Job: close the open back of the shin link on a wearable seat and cover its knee joint. It sees knocks, dust and sweat, but no body weight.

From the knee axis at mid-width (y forward, z up):

- The frame's back edge runs from y −58 at z −365 to y −59.5 at z −129, then forward to a 15.5 mm radius round the knee.
- The frame is about 48 mm wide at z −365, 53 mm over two bosses at y −37, z −216, and 65 mm at the knee.
- Below z −227, two rails on its back, at x ±12 to ±23.5, stand out to y −60.
- Tabs at x ±15, z −207 have 3.2 mm holes; their rear faces are at y −49.
- Beside the knee, a lip at x ±32.15 to ±34 leaves a pocket inside it, open from behind, in an L: behind y −11.2 from z −9.3 up, and above z 11.2 as far forward as y 7.3.
- The knee pin, 10 mm thick, stands out to x 34.9, and its 14 mm head to x −34.5.
- A loose 6 mm pin, 65 long, lies across at y −4, z −14 and must not escape.
- As the knee bends, a 36 mm wide guard comes out through the back above z −125, and the 53 mm wide thigh above z −28.
- A button, 11.5 × 8.5 mm, stands out to y −62.2 at z −257, −286, −315 or −344; a fingertip presses it.

Stay within x ±45. Make 1,000 a year.

Two screws low down can't hold the cheeks at the knee, and screws there would add width. So each cheek has an inner flange, at x 30.3 to 32, that slides forward into the frame's pocket and hooks behind its lip. Two ribs per cheek limit its inward play; the lower one also covers the end of the loose pin.

The part is a PA6 moulding, 1.8 mm thick, pulled from behind. The flanges run along that pull, so they need no slides.

Bosses meet the tabs at y −49 and take thread-forming screws from the front, out of sight. The back is slotted from z −137 upward, about 12 mm below where the guard emerges. The slot widens from about 39 mm to 55 mm at z −50 for the thigh.

Four windows clear the button by 1.65 mm all round and flare outward at 35°, so that a fingertip can follow it in. They sit in a panel sunk about 1 mm. At the knee the cover is about 76 mm wide.

The model, in CadQuery:

```python
"""Shin cover."""

import math
import cadquery as cq

DRAFT, RIB_DRAFT = 1, 0.6
COVER_WALL = 1.8
STOP_PIN = (-4, -14)
CHEEK_FACE = 32.5
GUARD_NOTCH = (19.5, 69)  # half width, top
SHIN_END, SHIN_BACK = -365, -62
CHEEK_R, CHEEK_BEND = 19.5, (-63.5, -128)
SHIN_COVER_HALF = [(25.8, -390), (29, -180), (37.2, 25)]
SHIN_COVER_EDGE = [(10.4, -12.5, 2.5), (-31, -182, 200), (-33, SHIN_END)]
CHEEK_EDGE, CHEEK_BEVEL = [(14, -11.5), (20, 4, 14), (8, CHEEK_R + 1, 10)], (4, 1.15)  # its bevel: wide, deep
CHEEK_HOOK, HOOK_FACES = (11.5, -9, 7), (30.3, 32)  # from the knee axis: its edge, foot and tip; inside and outside
CHEEK_LIP = (2.9, 34)  # how far it laps the frame's face, and its outside
CHEEK_RIBS, CHEEK_RIB, RIB_GAP = [(CHEEK_LIP[1], 9.9), (CHEEK_FACE, STOP_PIN[1])], 1.2, 0.4  # the face that each meets, and its height
SHIN_CORNER = 5
GUARD_SLOT = -137
COVER_SCREW, COVER_TAB = (15, -207), (-49, -46)
SHANK_PITCH = 29
SHANK_WINDOWS = [-257 - SHANK_PITCH * i for i in range(4)]
BUTTON_W = 11.5
BUTTON_H = 8.5
BUTTON_R = 2.5
WINDOW_DISH = 1
SCREW_PILOT = 2.3
SIDE = cq.Plane.named("YZ")  # (y, z), along X
BACK = cq.Plane.named("XZ")  # (x, z), along -Y
FAR = 80


def slope(degrees):
    return math.tan(math.radians(degrees))


def turns(corners):
    """Each corner (a, b) as a point, and each (a, b, radius) as the three points of its arc."""
    points, out = [cq.Vector(*c[:2]) for c in corners], []
    for before, here, after, corner in zip(points[-1:] + points, points, points[1:] + points[:1], corners):
        back, on = (before - here).normalized(), (after - here).normalized()
        radius, half = sum(corner[2:]), back.getAngle(on) / 2
        reach = radius / math.tan(half)
        out.append((here + back * reach, here + (back + on).normalized() * (radius * (1 / math.sin(half) - 1)), here + on * reach) if radius else (here,))
    return out


def outline(corners):
    """A closed wire of lines and arcs through the corners, counterclockwise whichever way they run."""
    area = sum(a[0] * b[1] - b[0] * a[1] for a, b in zip(corners, corners[1:] + corners[:1]))
    bends = turns(corners if area > 0 else corners[::-1])
    path = cq.Workplane("XY").moveTo(bends[0][0].x, bends[0][0].y)
    for turn, following in zip(bends, bends[1:] + bends[:1]):
        if len(turn) == 3:
            path = path.threePointArc(turn[1], turn[2])
        path = path.lineTo(following[0].x, following[0].y)
    return path.close().val()


def both_sides(corners):
    return corners + [(-c[0], *c[1:]) for c in reversed(corners)]


def rectangle(a0, a1, b0, b1, radius=0):
    return [(a0, b0, radius), (a1, b0, radius), (a1, b1, radius), (a0, b1, radius)]


def slab(corners, plane, start, end, draft=0):
    """An outline on a plane, extruded from start to end along its normal; it widens on the way by draft."""
    wire = outline(corners)
    near = cq.Location(plane) * cq.Location((0, 0, start))
    if not draft:
        solid = cq.Solid.extrudeLinear(wire.moved(near), [], plane.zDir * (end - start))
    else:
        far = wire.offset2D(abs(end - start) * slope(draft), "intersection")[0]
        solid = cq.Solid.makeLoft([wire.moved(near), far.moved(cq.Location(plane) * cq.Location((0, 0, end)))], True)
    return cq.Workplane(obj=solid)


def post(centre, d, plane, start, end, draft):
    """A round boss or hole on a plane, d across at start; it widens toward end by draft."""
    length = abs(end - start)
    base = plane.toWorldCoords((*centre, start))
    return cq.Workplane(obj=cq.Solid.makeCone(d / 2, d / 2 + length * slope(draft), length, base, plane.zDir * (1 if end > start else -1)))


def shin_cover_back(inset):
    """The cover's back seen from the side: up the shin, along the cheeks and over the knee."""
    r, bend = CHEEK_R - inset, cq.Vector(CHEEK_BEND[0] + inset, CHEEK_BEND[1] - inset / 6)
    lean = math.atan2(-bend.x, -bend.y) - math.asin(r / bend.Length)  # of the cheek's back edge
    top = math.radians(3)
    turn = (math.pi / 2 - lean - top) / 2
    corner = cq.Vector(-math.cos(lean + turn), math.sin(lean + turn)) * (r / math.cos(turn))
    return [(40, SHIN_END - 20), (SHIN_BACK + inset, SHIN_END - 20), (bend.x, bend.y, 60 - inset), (corner.x, corner.y, r), (40, corner.y + (40 - corner.x) * math.tan(top))]


def shin_skin(inset):
    """The shin cover's outside, or what lies inset within it, open toward the front."""
    skin = slab(shin_cover_back(inset), SIDE, -45, 45)
    # The sides are arcs that flare toward the knee, with draft
    for side in (1, -1):
        a, middle, b = [(side * (x - inset), z) for x, z in SHIN_COVER_HALF]
        flank = (
            cq.Workplane("XZ", origin=(0, -70, 0))
            .moveTo(*a)
            .threePointArc(middle, b)
            .lineTo(side * 60, b[1])
            .lineTo(side * 60, a[1])
            .close()
        )
        skin = skin.cut(cq.Workplane(obj=cq.Solid.extrudeLinear(flank.val(), [], cq.Vector(side * 120 * slope(DRAFT), 120, 0))))
    return (
        skin.edges()
        .filter(lambda e: abs(e.Center().x) > 15 and e.Center().y < 39 and e.Center().z > SHIN_END - 19)
        .fillet(SHIN_CORNER - inset)
    )


def shin_cover_shape():
    """The cover's front edge and its round cheek, seen from the side."""
    return [(-FAR, SHIN_END + 0.5), *SHIN_COVER_EDGE[::-1], *CHEEK_EDGE, (-FAR, CHEEK_R + 1)]


def guard_slot():
    """The slot in the back for the guard; it widens where the thigh swings."""
    return both_sides([(GUARD_NOTCH[0] - 0.7, GUARD_SLOT + 0.8, 3), (GUARD_NOTCH[0] + 0.3, -95), (27.2, -50), (HOOK_FACES[0], -20), (HOOK_FACES[0], 40)])


def hook_shape():
    """The flange inside a cheek, seen from the side: behind the knee pin and over it."""
    edge, foot, tip = CHEEK_HOOK
    return [(-30, foot - 0.2), (-edge, foot), (-edge, edge), (tip, edge + 0.2), (tip, 21), (-30, 21)]


def cheek_bevels():
    """What is taken off round the front of both cheeks."""
    wide, deep = CHEEK_BEVEL
    flank = cq.Edge.makeThreePointArc(*(cq.Vector(x, z, 0) for x, z in SHIN_COVER_HALF))
    centre = flank.arcCenter()
    out = (cq.Vector(SHIN_COVER_HALF[-1][0], 0, 0) - centre).normalized()
    at = centre + out * flank.radius()
    along, lean = cq.Vector(slope(DRAFT), 1, 0), cq.Vector(out.y, 0, -out.x)
    face = cq.Plane(origin=(at.x + 70 * slope(DRAFT), 0, at.y), xDir=along, normal=along.cross(lean))
    edge = [(-20, -30), (CHEEK_EDGE[0][0] + 4, -30), *CHEEK_EDGE, (-20, CHEEK_R + 1)]
    kept = slab(edge, face, -deep, 0.3, -math.degrees(math.atan2(wide, deep)))
    bevel = slab(rectangle(4, 30, -18, 30), face, -deep, 0.3).cut(kept)
    return [bevel, bevel.mirror("YZ")]


def window_shape(z, more):
    w, h = BUTTON_W / 2 + more, BUTTON_H / 2 + more
    return rectangle(-w, w, z - h, z + h, BUTTON_R)


def window_panel(more):
    """The sunk panel round the size windows."""
    return rectangle(-10 - more, 10 + more, SHIN_END - 10, SHANK_WINDOWS[0] + 17 + more, 5)


def make_shin_cover():
    hooks = slab(hook_shape(), SIDE, -FAR, FAR).intersect(
        slab(rectangle(0.25 - HOOK_FACES[1], HOOK_FACES[1] - 0.25, -FAR, FAR), BACK, -CHEEK_HOOK[2] - 1, 40, 0.5)
    )
    for side in (1, -1):
        for face, z in CHEEK_RIBS:
            hooks = hooks.union(slab(rectangle(side * (face + RIB_GAP), side * 45, z - CHEEK_RIB / 2, z + CHEEK_RIB / 2), BACK, -3, 30, 0.5))
    hooks = hooks.intersect(shin_skin(COVER_WALL / 2))

    cover = (
        shin_skin(0)
        .cut(shin_skin(COVER_WALL))
        .union(hooks)
        .union(slab(window_panel(1.6), BACK, -SHIN_BACK - 2.3, -SHIN_BACK - 0.2))
        .intersect(slab(shin_cover_shape(), SIDE, -FAR, FAR))
        .cut(slab(guard_slot(), BACK, -12, FAR, RIB_DRAFT))
    )
    for bevel in cheek_bevels():
        cover = cover.cut(bevel)
    cover = cover.cut(slab(window_panel(0), BACK, -SHIN_BACK - 0.5, -SHIN_BACK + 3, 25))
    # Windows that flare outward for a fingertip
    for z in SHANK_WINDOWS:
        window = window_shape(z, WINDOW_DISH + 0.65)
        cover = cover.cut(slab(window, BACK, 50, FAR))
        cover = cover.cut(slab(window, BACK, -SHIN_BACK - COVER_WALL + 0.15, -SHIN_BACK - 0.3, 35))
    # Bosses for the screws from the front
    for side in (1, -1):
        place = (side * COVER_SCREW[0], COVER_SCREW[1])
        cover = cover.union(post(place, 6, BACK, -COVER_TAB[0], -SHIN_BACK, RIB_DRAFT))
        cover = cover.cut(post(place, SCREW_PILOT - 0.1, BACK, 11 - COVER_TAB[0], -COVER_TAB[0], 0.5))
    return cover


result = make_shin_cover()
```
